The floor of a turntable's cabinet has a service opening, through which a pulley and a brake are taken out. Something must close it against booth dust while the machine runs.

- The opening has straight sides 168 mm apart and round ends, 260 mm long overall.
- From its centre, x along the opening, M5 threads lie in the floor at (±36, ±92).
- It is fitted and removed from above, with a pulley hanging 26 mm over the floor. It must leave sideways under that pulley.
- Two motor supports stand on the floor beyond one end. Their nearest corners are at x = 128, y = ±66.
- No load but its own weight and a slight overpressure from inside.
- 60 a year.

A flat sheet laid on the floor is enough, because the inner pressure pushes it down onto its seat. It follows the opening's outline with a 16 mm lap all round, which makes it 292 x 200 mm. The rounded end passes the motor supports by about 5 mm, where a rectangle of that size would foul them.

Four 5.5 mm holes sit in the middle of the lap on the straight sides, 8 mm from either edge. With the screws out, nothing stands up or hangs into the hole, so the cover slides out under the pulley.

DC01 of 2 mm lies flat and is stiff enough to handle. It is laser-cut in one pass with its holes, and zinc-plated because tools and hands would chip paint.

The part in build123d (millimetres):

```python
"""Hand hole cover."""

from build123d import *

HAND_HOLE_W = 168
HAND_HOLE_RUN = 92
COVER_T, COVER_LAP, COVER_SCREW_INSET = 2, 16, 10
CLEAR = {4: 4.5, 5: 5.5, 6: 6.6, 8: 9, 10: 11}
DOWN = (Align.CENTER, Align.CENTER, Align.MAX)
FLIP = Rot(180, 0, 0)


def corners_of(width, height, at=(0, 0)):
    return [(at[0] + i * width / 2, at[1] + j * height / 2) for i, j in ((1, 1), (-1, 1), (-1, -1), (1, -1))]


COVER_HOLES = corners_of(HAND_HOLE_RUN - 2 * COVER_SCREW_INSET, HAND_HOLE_W + COVER_LAP)


def holes(places, d, z=0, depth=None, up=False, cbore=None, lead=0):
    """Holes from the face at z, downward or upward, through unless a depth is given; with a counterbore or a lead-in chamfer."""
    with Locations(*[Pos(x, y, z) * (FLIP if up else Rot()) for x, y in places]):
        Cylinder(d / 2, depth or 50, align=DOWN, mode=Mode.SUBTRACT)
        if cbore:
            Cylinder(cbore[0] / 2, cbore[1], align=DOWN, mode=Mode.SUBTRACT)
        if lead:
            Cone(d / 2, d / 2 + lead, lead, align=DOWN, mode=Mode.SUBTRACT)


with BuildPart() as cover:
    with BuildSketch():
        SlotCenterToCenter(HAND_HOLE_RUN, HAND_HOLE_W + 2 * COVER_LAP)
    extrude(amount=COVER_T)
    holes(COVER_HOLES, CLEAR[5], up=True)

result = cover.part
```
